In a small robot arm the wrist turns between a servo below and a pivot screw above. This piece turns on the pivot screw, holds the top of the hand's guide post, and carries the servo that lifts the hand.

From the pivot axis (x = y = 0), z = 0 at the top of the nuts it rests on, with 0.1 mm of play:
- Pivot: M4 screw pointing up.
- Lift servo: its lower ear lies against the plane y = -10 from outside, with M3 screws at x = 6 and 16, z = -2.7. The case's end is at z = 1.6 and reaches inward to y = -4.8. Torque 0.27 N·m.
- Guide post: flank in the plane y = -10, x = 46 to 56; M3 screw at x = 48.9, z = -2.9, and epoxy in the lap, which keeps it from turning on that one screw.
- The hand slides just beyond x = 52.5 and must stay free.
- Screw tips turn below at z = -8.9, within a radius of 39 mm.

Yearly need: one. Dry surroundings.

Servo and post both bolt to the plane y = -10, and the pivot needs a level plate. An aluminium angle 20 × 10 × 1.5, sawn to 73.5 mm, gives both faces, with its narrow leg hanging down.

The plate is 1.5 mm thick and rests 0.1 mm above the nuts, so its top is at z = 1.6, exactly at the end of the servo's case. The case sits on the plate and helps the ear. Without that, two screws 10 mm apart would take 0.27 / 0.010 = 27 N each from the servo's torque.

The pivot is a 4.2 mm hole with a lead-in of 4.8 mm from below, because the arm is lowered onto the screw.

The leg is milled back to 8.5 mm as far as x = 45, so the turning screw tips pass it by 2 mm instead of 0.5 mm. It keeps its full 10 mm at the post's screw, outside their circle. The arm ends at x = 51.5, 1 mm before the slide.

The part in FreeCAD (millimetres):

```python
"""Upper arm, drawn upside down from the angle's outer corner.

From the brief's x, y, z, the program's are -x, y + 10 and 1.6 - z.
"""

import FreeCAD as App
import Part
from FreeCAD import Vector

WIDE, NARROW, WALL = 20, 10, 1.5
RAIL_WALL = 1
MIDDLE = WIDE / 2
CORNER_R = 3  # where a leg is cut away
CLEAR = {2: 2.2, 3: 3.2, 4: 4.3, 10: 10.5}
PIVOT_HOLE, PIVOT_LEAD_IN = 4.2, 4.8  # runs on an M4 screw
EAR_ACROSS = 10
EAR_PAIR = (-EAR_ACROSS / 2, EAR_ACROSS / 2)
HORN_FACE = 18
LOWER_Z = 94
STEP = RAIL_WALL + HORN_FACE
LINK_1_Z = LOWER_Z + STEP
LINK_2_Z = LINK_1_Z + WALL + STEP
CAGE_H = 37
ARM_TAIL = 22
UPPER_ARM_Z = LINK_2_Z + CAGE_H + 14.5
ARM_LEG, ARM_RELIEF_END = 8.5, 45  # the leg is cut back to pass the turning screw tips by 2
GUIDE_X = 56
GUIDE_FOOT = 116
LAP_BOLTS = (GUIDE_FOOT + 3.5, UPPER_ARM_Z - 4.5)  # through arms and post, heads inside, where a nut's corner would rub on the slide
GUIDE_PLAY = 0.2
LINER_T = 0.25
SLIDE_X = GUIDE_X - 2 * WALL - LINER_T - GUIDE_PLAY
ROLLER_D = 7
BOLT_X = SLIDE_X - GUIDE_PLAY - ROLLER_D / 2
ARM_END = 51.5  # well short of the slide, which tilts in its guide and must stay free
LIFT_X, LIFT_SCREW_Z = 11, UPPER_ARM_Z - 4.3
UPPER_ARM = dict(span=(-ARM_END, ARM_TAIL), pivot=(0, MIDDLE), relief=(-ARM_RELIEF_END, ARM_TAIL + CORNER_R, ARM_LEG),
                 leg_holes=[(-LIFT_X - x, UPPER_ARM_Z - LIFT_SCREW_Z, CLEAR[3]) for x in EAR_PAIR] + [(-BOLT_X, UPPER_ARM_Z - LAP_BOLTS[1], CLEAR[3])])


def drilled_angle(span, leg_holes, pivot, relief, section=(WIDE, NARROW, WALL)):
    """A length of angle with its holes."""
    wide, high, wall = section
    profile = [(0, 0), (wide, 0), (wide, wall), (wall, wall), (wall, high), (0, high), (0, 0)]
    outline = Part.makePolygon([Vector(span[0], y, z) for y, z in profile])
    angle = Part.Face(outline).extrude(Vector(span[1] - span[0], 0, 0))

    for x, z, d in leg_holes:
        angle = angle.cut(Part.makeCylinder(d / 2, wall, Vector(x, 0, z), Vector(0, 1, 0)))

    # The pivot's 90 degree lead-in is on the inside
    x, y = pivot
    lead_in_r = PIVOT_LEAD_IN / 2
    angle = angle.cut(Part.makeCylinder(PIVOT_HOLE / 2, wall, Vector(x, y, 0)))
    angle = angle.cut(Part.makeCone(0, lead_in_r, lead_in_r, Vector(x, y, wall - lead_in_r)))

    start, end, kept = relief
    cutter = Part.makeBox(end - start, wall, high, Vector(start, 0, kept))
    corner = [e for e in cutter.Edges
              if abs(e.CenterOfMass.x - start) < 1e-4 and abs(e.CenterOfMass.z - kept) < 1e-4]
    return angle.cut(cutter.makeFillet(CORNER_R, corner))


result = drilled_angle(**UPPER_ARM)
Part.show(result)
```
